A drone's leg meets its skid in a joint of two pieces, split along the plane of both tubes. Design one piece that serves as either. The datum is the crossing of the tube axes.

- Skid: 8 mm tube, passing straight through. Foam sleeves butt against the joint 20 mm either side.
- Leg: tube of 15 mm outside and 13 mm inside diameter, square to the skid, ending 11.5 mm from the datum. Holes of 3.6 mm pierce both its walls 16 mm from the datum, square to the split.
- The ground is 8.5 mm from the skid's axis, and the joint must not touch it.
- Load: 22 N upward, at 25° to the leg.
- The leg must not twist or pull out. Both tubes must be gripped despite their tolerances.
- It is opened with hand tools.
- 4,000 a year.

One shape for both sides means one mould, and 4,000 pieces a year justify it. PA6-GF30 is stiff enough to clamp and tough enough for landings. The tool parts at the split face, so both seats come from the core without slides.

Each face stands back 0.25 mm, so the tubes are gripped before the halves meet. Full contact along the leg could keep the halves from closing on the skid. The leg is therefore gripped only in a band near the ears, and the rest of its seat is eased by up to 0.15 mm. A 3.4 mm peg enters the leg's hole and locks it against twist and pull.

Two M2 screws pass through ears 23 mm apart. A third sits between skid and leg, in a hexagonal recess that takes its head in one half and its nut in the other. The bar round the skid is 12 mm across with small beads, at most 6.4 mm from the axis, which leaves 2.1 mm to the ground before the foam sinks.

The part in CadQuery (millimetres):

```python
"""Tee half. The skid runs along x and the leg along y; the other half lies below z = 0."""

from math import cos, radians, sin, tan
import cadquery as cq

M2_CLEAR = 2.4
LEG_D = 15
SKID_D = 8
TUBE_WALL = 1
DRAFT = 1
LEAD_IN = 0.5
TEE_GAP, TEE_HEIGHT = 0.5, 25
TEE_STOP, TEE_BAND_Y, TEE_EASE, TEE_SIDE_PLAY = 11.5, 19, 0.1, 0.05  # the leg is gripped by a band at the ears only, so the halves also shut on the skid
KEY_Y = 16
KEY_D = 3.4
KEY_H = 1.3
TEE_BOSS_D, TEE_RIM_D, TEE_RIM_H = 18, 19.4, 2.5
TEE_TAPER_Y, TEE_TAPER_ANGLE, TEE_BLEND = 12, 15, 1.5
TEE_BAR_D, TEE_BAR_LENGTH, TEE_BEAD_X, TEE_BEAD_W, TEE_BEAD_H = 12, 40, 17, 2.4, 0.4
EAR_D, EAR_T, EAR_PITCH, EAR_Y = 7.4, 3, 23, 21
TEE_SCREW_Y, TEE_TRAP_Z = 7.8, 4.5
TEE_TRAP_AF = 4  # the M2 nut's own size at the floor: its screw draws it down the draft, and its corners hold it
TEE_HOLLOW_Y, TEE_WEB = 5.7, 6.6


def tee_hollows():
    """The seats of leg and skid in a T-piece, less the peg, and the two pockets beside its middle screw."""
    leg, skid, end = LEG_D / 2, SKID_D / 2, TEE_BAR_LENGTH / 2
    pockets = (
        cq.Workplane("XY")
        .polyline([(0, TEE_HOLLOW_Y), (leg - TUBE_WALL - 0.2, TEE_HOLLOW_Y + 0.2), (leg - TUBE_WALL, TEE_STOP), (0, TEE_STOP)])
        .close()
        .revolve(360, (0, 0, 0), (0, 1, 0))
    )
    web = cq.Workplane("XY").center(0, TEE_STOP).rect(TEE_WEB, 2 * TEE_STOP).extrude(leg, taper=-DRAFT)
    leg_seat = (
        cq.Workplane("XY")
        .polyline([(0, TEE_STOP), (leg, TEE_STOP), (leg, TEE_HEIGHT - LEAD_IN), (leg + LEAD_IN, TEE_HEIGHT + LEAD_IN), (0, TEE_HEIGHT + LEAD_IN)])
        .close()
        .revolve(360, (0, 0, 0), (0, 1, 0))
    )
    ease = (
        cq.Workplane("XZ", origin=(0, TEE_STOP, TEE_EASE))
        .circle(leg + TEE_SIDE_PLAY)
        .extrude(TEE_STOP - TEE_BAND_Y)
    )
    peg = (
        cq.Workplane("XY", origin=(0, KEY_Y, leg - KEY_H))
        .circle(KEY_D / 2)
        .extrude(2 * KEY_H, taper=-DRAFT)
    )
    mouth = [(end - LEAD_IN, skid), (end + LEAD_IN, skid + LEAD_IN), (end + LEAD_IN, 0)]
    skid_seat = (
        cq.Workplane("XY")
        .polyline([(-x, r) for x, r in reversed(mouth)] + mouth)
        .close()
        .revolve(360, (0, 0, 0), (1, 0, 0))
    )
    return pockets.cut(web).union(leg_seat).union(ease).cut(peg).union(skid_seat)


boss, rim, bar, end, slope = TEE_BOSS_D / 2, TEE_RIM_D / 2, TEE_BAR_D / 2, TEE_BAR_LENGTH / 2, tan(radians(DRAFT))
hollows = tee_hollows()

half = (
    cq.Workplane("XY")
    .polyline([(0, -boss), (boss, -boss), (boss, TEE_HEIGHT - TEE_RIM_H - (rim - boss)), (rim, TEE_HEIGHT - TEE_RIM_H), (rim, TEE_HEIGHT), (0, TEE_HEIGHT)])
    .close()
    .revolve(360, (0, 0, 0), (0, 1, 0))
)
stub = cq.Workplane("XY").cylinder(TEE_BOSS_D + 4 * TEE_BLEND, bar).rotate((0, 0, 0), (0, 1, 0), 90)
half = half.union(stub).edges("%BSPLINE").fillet(TEE_BLEND)

# the boss runs out into the bar
foot = bar + TEE_BEAD_H
start, middle = radians(90 + TEE_TAPER_ANGLE), radians(135 + TEE_TAPER_ANGLE / 2)
outline = (
    cq.Workplane("YZ", origin=(-end, 0, 0))
    .moveTo(-foot, 0)
    .lineTo(TEE_HEIGHT, 0)
    .lineTo(TEE_HEIGHT - slope * TEE_BOSS_D, TEE_BOSS_D)
    .lineTo(TEE_TAPER_Y, TEE_BOSS_D)
    .lineTo(TEE_TAPER_Y, boss + TEE_BEAD_H)
    .lineTo(foot * cos(start), foot * sin(start))
    .threePointArc((foot * cos(middle), foot * sin(middle)), (-foot, 0))
    .close()
    .extrude(2 * end)
)
half = half.intersect(outline)

inner, outer = TEE_BEAD_X - TEE_BEAD_W / 2, TEE_BEAD_X + TEE_BEAD_W / 2
beaded_bar = (
    cq.Workplane("XY")
    .moveTo(-end, 0)
    .lineTo(slope * bar - end, bar)
    .lineTo(-outer, bar)
    .threePointArc((-TEE_BEAD_X, bar + TEE_BEAD_H), (-inner, bar))
    .lineTo(inner, bar)
    .threePointArc((TEE_BEAD_X, bar + TEE_BEAD_H), (outer, bar))
    .lineTo(end - slope * bar, bar)
    .lineTo(end, 0)
    .close()
    .revolve(360, (0, 0, 0), (1, 0, 0))
)
ears = (
    cq.Workplane("XY")
    .center(0, EAR_Y)
    .slot2D(EAR_PITCH + EAR_D, EAR_D)
    .extrude(EAR_T + TEE_GAP / 2, taper=DRAFT)
)
above_gap = (
    cq.Workplane("XY", origin=(0, 0, TEE_GAP / 2))
    .box(4 * TEE_HEIGHT, 4 * TEE_HEIGHT, TEE_HEIGHT, centered=(True, True, False))
)
half = half.union(beaded_bar).union(ears).intersect(above_gap).cut(hollows)

# takes the M2 head in one half and its nut in the other
trap = (
    cq.Workplane("XY", origin=(0, TEE_SCREW_Y, TEE_TRAP_Z))
    .polygon(6, TEE_TRAP_AF / cos(radians(30)))
    .workplane(offset=boss)
    .polygon(6, (TEE_TRAP_AF + 2 * slope * boss) / cos(radians(30)))
    .loft(ruled=True)
)
screws = (
    cq.Workplane("XY")
    .pushPoints([(0, TEE_SCREW_Y), (EAR_PITCH / 2, EAR_Y), (-EAR_PITCH / 2, EAR_Y)])
    .circle(M2_CLEAR / 2)
    .extrude(TEE_TRAP_Z)
)
half = half.cut(trap).cut(screws)

result = half
```
